Where a flat lead of three 1.2 mm cores, side by side, leaves a splash-proof servo, something must seal it and keep it from chafing on the metal edge. The wall is 1.1 mm thick, and its opening, 5.2 mm wide and 2.8 mm high, is centred on the lead and split between two case parts that close on each other. Inside the wall there is room 1.3 mm deep, as far as the edge of the control board, and 6.5 mm wide, with its floor 2.15 mm below the lead's centre; outside, 6 mm deep and 7 mm wide. It lives between -10 and 60 °C, outdoors, at 20,000 a year.

Sealing both the lead and the split opening calls for rubber under squeeze. EPDM stands weather and cold, and is moulded round a core blade that forms the lead's hole.

The neck is 5.5 x 3.1 mm, 0.15 mm oversize on every side of the opening, so the two case parts squeeze it as they close. The hole follows the lead's outline with bores of 1.1 mm, and grips each 1.2 mm core.

A flange on each side of the wall, 6.3 x 4.1 mm and 1.0 mm thick, keeps the grommet from being pulled or pushed through. Outside, a tapered nose carries on to 2.9 mm from the wall, so that the lead bends over rubber and not over the edge. Rounded corners help it out of the mould.

The part in build123d (millimetres):

```python
"""Grommet. Along X from the case's end face; its hole closes round the lead."""

from build123d import *

EDGE_R = 0.4
ROOM_WALL = 1.1
WIRE_D = 1.2
GROMMET_FLANGE, GROMMET_FLANGE_THICK = (6.3, 4.1), 1.0
GROMMET_NOSE, GROMMET_REACH = (5.4, 3.0), 2.9
GROMMET_NOTCH, GROMMET_SQUEEZE = (5.2, 2.8), 0.15


def lead_section(x):
    """The flat lead's three cores and the webs between them, undersize so that the rubber grips."""
    with BuildSketch(Plane.YZ.offset(x)) as section:
        with GridLocations(WIRE_D, 0, 3, 1):
            Circle(WIRE_D / 2 - 0.05)
        Rectangle(2 * WIRE_D, WIRE_D / 3)
    return section.sketch


with BuildPart() as grommet:
    for x in (0, -ROOM_WALL - GROMMET_FLANGE_THICK):
        with BuildPart() as flange:
            with Locations((x + GROMMET_FLANGE_THICK / 2, 0, 0)):
                Box(GROMMET_FLANGE_THICK, *GROMMET_FLANGE)
            fillet(flange.edges().filter_by(Axis.X), 0.8)
            fillet(flange.faces().sort_by(Axis.X)[-1 if x == 0 else 0].edges(), EDGE_R)
    with BuildSketch(Plane.YZ):
        RectangleRounded(*[size + 2 * GROMMET_SQUEEZE for size in GROMMET_NOTCH], 0.3)
    extrude(amount=-ROOM_WALL)
    with BuildSketch(Plane.YZ.offset(GROMMET_FLANGE_THICK)):
        RectangleRounded(*GROMMET_NOSE, 0.6)
    extrude(amount=GROMMET_REACH - GROMMET_FLANGE_THICK, taper=2)
    fillet(grommet.faces().sort_by(Axis.X)[-1].edges(), 0.3)
    extrude(lead_section(0), GROMMET_REACH, both=True, mode=Mode.SUBTRACT)

result = grommet.part
```
